One pinion is to serve all three motors of a toy car. Each motor has a 2 mm knurled steel shaft that stands 9.5 mm out of its face, of which a nose takes the first 1.6 mm.

The pinion drives a moulded wheel of 36 teeth, module 0.5, 20°, with a profile shift of −0.4 and a face 2 mm wide. Centres are 11 mm, plus about 0.1 mm of play. From the motor's face, the wheel lies at 2.3 to 4.3 mm in one place, 5 to 7 in the next and 5.4 to 7.4 in the third.

Motors run at up to 10,000 rpm and deliver 3 mN m at most, in both directions, often stalled. Dry rooms, some grease. We need 180,000 a year, and it has to run quietly.

Centres of 11 mm in module 0.5 mean 44 teeth in all, so the pinion has 8. So few teeth would be cut thin at the root; a shift of +0.4, which the wheel's −0.4 balances, thickens them and keeps the centres.

At 3 mN m the tooth sees 3 / 2 = 1.5 N, little for acetal, which also runs quietly against a moulded wheel. At 180,000 a year it is moulded, with a pin gate on its face, clear of the flanks.

It is pressed on. The 1.96 mm bore grips the shaft by 0.04 mm, a 2 % stretch, and the knurl bites deeper and takes the torque. About 0.6 mm of material remains between bore and tooth root, so I don't ask for more grip.

A face of 3.8 mm against the wheel's 2 leaves 1.8 mm for errors in pressing depth and the motor's end play. The wheels start up to 5.4 − 2.3 = 3.1 mm apart, more than that covers, so one length suits all three places only with a pressing depth for each: the pinion starts 1.8, 3.3 and 4.4 mm from the motor's face, in the brief's order. In the second place it then ends at 3.3 + 3.8 = 7.1 mm, only 0.1 mm past the wheel, which is too little for those errors. There it should start at 3.7 mm, which leaves 0.5 mm past the wheel and 1.3 mm before it.

CAD program (FreeCAD, mm):

```python
"""Pinion. z = 0 is its own end, not the motor's face; both ends are alike."""

import math
import FreeCAD as App
import Part
from FreeCAD import Vector

GRIP = 0.04
GEAR_PIN = 2.0
MODULE, BACKLASH = 0.5, 0.1
PINION = 8
SHIFT = 0.4
PINION_WIDTH = 3.8


def sin(degrees):
    return math.sin(math.radians(degrees))


def cos(degrees):
    return math.cos(math.radians(degrees))


def tan(degrees):
    return math.tan(math.radians(degrees))


def polar(radius, angle):
    return Vector(radius * cos(angle), radius * sin(angle), 0)


def bore(at, d, z0, z1):
    return Part.makeCylinder(d / 2, z1 - z0, Vector(at[0], at[1], z0))


def teeth(count, module, shift=0.0):
    """The face of an involute wheel, 20 degrees, with a tooth on +x."""
    pitch = module * count / 2
    base = pitch * cos(20)
    tip = pitch + module * (1 + shift - 0.15 * (shift > 0))
    root = pitch - module * (1.25 - shift)

    def involute(r):
        a = math.acos(min(base / r, 1))
        return math.degrees(math.tan(a) - a)

    def half(r):
        return math.degrees((math.pi / 2 + 2 * shift * tan(20) - BACKLASH) / count) + involute(pitch) - involute(r)

    def flank(at, s):
        return [polar(r, at + s * half(r)) for r in (root, (max(root, base) + tip) / 2, tip)]

    edges = []
    for k in range(count):
        at = 360 * k / count
        right, left = flank(at, -1), flank(at, 1)
        edges += [
            Part.Arc(*right).toShape(),
            Part.LineSegment(right[2], left[2]).toShape(),
            Part.Arc(*left[::-1]).toShape(),
            Part.LineSegment(left[0], polar(root, at + 360 / count - half(root))).toShape(),
        ]
    return Part.Face(Part.Wire(edges))


pinion = teeth(PINION, MODULE, SHIFT).extrude(Vector(0, 0, PINION_WIDTH))
pinion = pinion.cut(bore((0, 0), GEAR_PIN - GRIP, -1, 9))

result = pinion
Part.show(result)
```
